Inside a joint motor's hollow rotor sits a planetary stage. This part is its fixed ring gear and also carries the rotor's bearings. Zero is a ledge in the housing, forward positive; sizes in mm.

Housing: bore 82, ledge 1 wide, four 3 mm round keys on an 81.6 circle at 22.5° + 90° steps. Another gear lands on you at +1.3.

Planets: 37 teeth, module 0.5, 20°, centres 17.25 off axis, from −12.5 to −5.5; their carrier reaches back to −14.8. A plate 58 across turns in front of −1.6.

Bearings, both sealed: 27 × 4 from −26.7, and a flanged one from −19.4, with its flange, 28.5 × 0.8, in front. A wave spring between their outer rings pushes them apart with 25 N.

The rotor surrounds you: bore 58 from −18 to −3.5, bore 55 behind that, a web up to −20, and behind it a bell of 32.4 bore with its floor at −27.2. Windings start at diameter 68.

The teeth take 26.5 N m. Grease must stay in front. 1,000 a year.

The rotor's bore leaves a radius of 29, and the ring's tooth roots reach 27.1. After 0.4 of running gap, 1.5 mm of wall remains, too little for a joint. Gear and bearing seats are therefore one piece of 42CrMo4, turned from heat-treated bar. The 106 teeth are cut last, and no quench distorts them. Reliefs of 54.6 at both ends let the cutter run out.

A 1.3 flange sits on the ledge, with grooves for the four keys. At 26.5 N m each key pushes with 26.5 / (4 × 0.0408) = 162 N.

In front the wall steps out to a 59.2 mouth, which clears the turning plate by 0.6. The step begins 0.4 in front of the rotor.

A closed floor, 1.2 thick, holds the grease back round the bearings. The boss behind it is 31 across, 0.7 inside the bell. One 27.02 bore seats both bearings in line: the flanged one is bonded against its recess, the rear one slides.

CAD program (build123d, mm):

```python
"""Gear cup. z = 0 lies 39 behind the housing's ledge; forward is +z."""

import math
from build123d import *

PILOT_PLAY = 0.04  # the flange's play in the housing's bore; both are turned or ground to IT6
SLIDE = 0.02  # the play of the bearings' outer rings in their bore
LOOSE = 0.2  # the play between milled faces that locate nothing
EDGE = 0.2  # a broken edge
LEAD = 0.4  # a lead-in
GEAR_BORE = 82
Z_LEDGE = 39
KEYS = 4
KEY_ANGLE = 22.5
KEY_D = 3
KEY_CIRCLE = 81.6
KEY_GROOVE_D = KEY_D + 0.1  # here and in the gear that lands on the flange; retaining compound takes up the play
PRESSURE_ANGLE = 20
IN_MODULE = 0.5
IN_RING = 106
IN_FACE = 7
IN_THIN = 0.025
RING_ADDENDUM = 0.8  # modules: short enough to clear the planets' root fillets
SIDE_ROOM = 0.3
Z_IN_PLANET = 26.5
Z_MIDDLE = Z_IN_PLANET + IN_FACE + SIDE_ROOM
Z_MIDDLE_POST = Z_IN_PLANET - SIDE_ROOM
CUP_D, CUP_RELIEF_D, CUP_STEP_D, CUP_MOUTH_D, CUP_BOSS_D = 57.2, 54.6, 61.6, 59.2, 31  # RELIEF: the run-out above and below its teeth
Z_CUP_TOP, Z_CUP_STEP, Z_CUP_FLOOR, Z_CUP_BOSS = 40.3, (35.9, 36.9), (22.4, 23.6), 12.4
ROTOR_BEARING, BEARING_FLANGE = (20, 27, 4), (28.5, 0.8)  # 6704 at the rear, F6704 in front


def polar(radius, angle):
    return radius * math.cos(math.radians(angle)), radius * math.sin(math.radians(angle))


def spaced(count, first=0):
    return [first + k * 360 / count for k in range(count)]


def on_circle(diameter, angles, z=0):
    """Places on a circle, each with its x pointing outward."""
    return [Location((*polar(diameter / 2, a), z), a) for a in angles]


def half_section(*corners):
    """The section of a turned piece through corners (diameter, z) or (diameter, z, chamfer)."""
    with BuildSketch() as section:
        Polygon(*[(d / 2, z) for d, z, *_ in corners], align=None)
        for d, z, size in (c for c in corners if len(c) == 3):
            chamfer(section.vertices().sort_by_distance((d / 2, z, 0))[0], size)
    return section.sketch


def upright(section):
    return Plane.XZ * section


def toothed(module, teeth, thin, root, foot, top, crest):
    """Involute teeth, one on +x: the flanks run from diameter foot to top, and arcs through root and crest join them."""
    alpha = math.radians(PRESSURE_ANGLE)
    base = module * teeth * math.cos(alpha)
    involute = lambda angle: math.tan(angle) - angle
    half = lambda d: math.degrees((math.pi * module / 2 - thin) / (module * teeth) + involute(alpha) - involute(math.acos(min(base / d, 1))))
    flank = (foot, (foot + top) / 2, top)
    rise, fall = [polar(d / 2, -half(d)) for d in flank], [polar(d / 2, half(d)) for d in flank]
    with BuildLine() as tooth:
        ThreePointArc(*rise)
        ThreePointArc(rise[-1], (crest / 2, 0), fall[-1])
        ThreePointArc(*fall[::-1])
        ThreePointArc(fall[0], polar(root / 2, 180 / teeth), polar(foot / 2, 360 / teeth - half(foot)))
    with BuildSketch() as face:
        make_face([edge.rotate(Axis.Z, a) for a in spaced(teeth) for edge in tooth.edges()])
    return face.sketch


def ring_bore(module, teeth):
    return module * (teeth - 2 * RING_ADDENDUM)


def ring_broach(module, teeth, thin):
    bore = ring_bore(module, teeth) - module / 5
    return toothed(module, teeth, -thin, bore, bore, module * (teeth + 2.1), module * (teeth + 2.5))


def gear_cup_section():
    """The input stage's ring gear and the seat of both rotor bearings, in one piece. The flanged one is bonded in; the rear one slides."""
    (under, floor), (step, ledge), pilot, bore = Z_CUP_FLOOR, Z_CUP_STEP, GEAR_BORE - PILOT_PLAY, ring_bore(IN_MODULE, IN_RING)
    seat, recess, flange = ROTOR_BEARING[1] + SLIDE, BEARING_FLANGE[0] + LOOSE, floor - BEARING_FLANGE[1]
    return half_section(
        (seat, Z_CUP_BOSS, LEAD), (CUP_BOSS_D, Z_CUP_BOSS, EDGE), (CUP_BOSS_D, under), (CUP_D, under, LEAD), (CUP_D, step), (CUP_STEP_D, step, EDGE),
        (CUP_STEP_D, Z_LEDGE), (pilot, Z_LEDGE, 0.3), (pilot, Z_CUP_TOP, EDGE), (CUP_MOUTH_D, Z_CUP_TOP, EDGE), (CUP_MOUTH_D, ledge), (CUP_RELIEF_D, ledge, EDGE),
        (CUP_RELIEF_D, Z_MIDDLE), (bore, Z_MIDDLE, EDGE), (bore, Z_MIDDLE_POST), (CUP_RELIEF_D, Z_MIDDLE_POST), (CUP_RELIEF_D, floor),
        (recess, floor), (recess, flange), (seat, flange, EDGE))


with BuildPart() as cup:
    revolve(upright(gear_cup_section()), Axis.Z)
    extrude(Plane.XY.offset(Z_CUP_FLOOR[1]) * ring_broach(IN_MODULE, IN_RING, IN_THIN), Z_CUP_TOP, mode=Mode.SUBTRACT)
    with Locations(*on_circle(KEY_CIRCLE, spaced(KEYS, KEY_ANGLE), Z_CUP_TOP)):
        Hole(KEY_GROOVE_D / 2)

result = cup.part
```
